A motor controller sits inside a drone's tubular arm, and its switches must lose their heat to the tube wall. This piece fills the way from a soft thermal pad to the wall.
- Datum: the tube's axis. The bore is 20.4 mm.
- The board's underside is 0.8 mm below the axis, but can rise 0.45 mm with its carrier.
- The pad is 14 x 9 mm and 2.5 mm thick as sold. It must stay squeezed by at least a fifth with the board fully risen.
- The carrier leaves a window of 14.4 x 9.4 mm, and the piece goes in through it with the pad.
- It should add less than 0.5 K/W.
- 48 a year.

Pad and window settle the plan, 14 x 9 mm, with 0.2 mm free all round. What remains is the height and the face toward the tube.

I put the top 2.2 mm below the axis. That leaves 1.4 mm for the pad with the board centred and 1.85 mm with it fully risen. From 2.5 mm the pad is then still squeezed by 26%, and its push seats the piece on the wall without a screw.

The lower face is milled to the bore's own 10.2 mm radius. A flat block would touch the tube only along its two lower edges. The piece is solid 6061 aluminium, 8 mm high at the middle: 0.008 / (167 x 0.000126) = 0.38 K/W. The pad's push lifts the board through its play, so the pad works at 1.85 mm and, at 6 W/mK, adds about 2.4 K/W. A better metal here would gain little.

The joint to the wall counts too, and dry it would miss the 0.5 K/W. Lightly pressed milled aluminium has some 0.0003 m2K/W, which over the curved face's 130 mm2 is 2.3 K/W, or 2.7 K/W with the metal. So the curved face is smeared with thermal paste before it slides in: a film of 0.03 mm at 3 W/mK adds 0.00003 / (3 x 0.00013) = 0.08 K/W, which makes 0.46 K/W in all. The piece slides some 50 mm along the bore to its place, and a dry wall would wipe the film off on the way. So that strip of the bore is smeared too, before the carrier goes in.

The model, in OpenSCAD:

```openscad
// Heat bridge. The arm runs along z; the pad presses the bridge into its bore.
//
// Fit with thermal paste on the curved face and on the strip of bore that it slides along.

$fn = 96;

TUBE_D = 22;
TUBE_WALL = 0.8;
BOARD_T = 1.6;
HEAT_L = 14;
HEAT_W = 9;
HEAT_PAD_T = 1.4;
HEAT_TOP = -BOARD_T / 2 - HEAT_PAD_T;
TUBE_BORE = TUBE_D - 2 * TUBE_WALL;

module heat_bridge_outline() {
    intersection() {
        circle(d = TUBE_BORE, $fn = 360);
        translate([-HEAT_W / 2, HEAT_TOP - TUBE_BORE])
            square([HEAT_W, TUBE_BORE]);
    }
}

linear_extrude(height = HEAT_L, center = true)
    heat_bridge_outline();
```
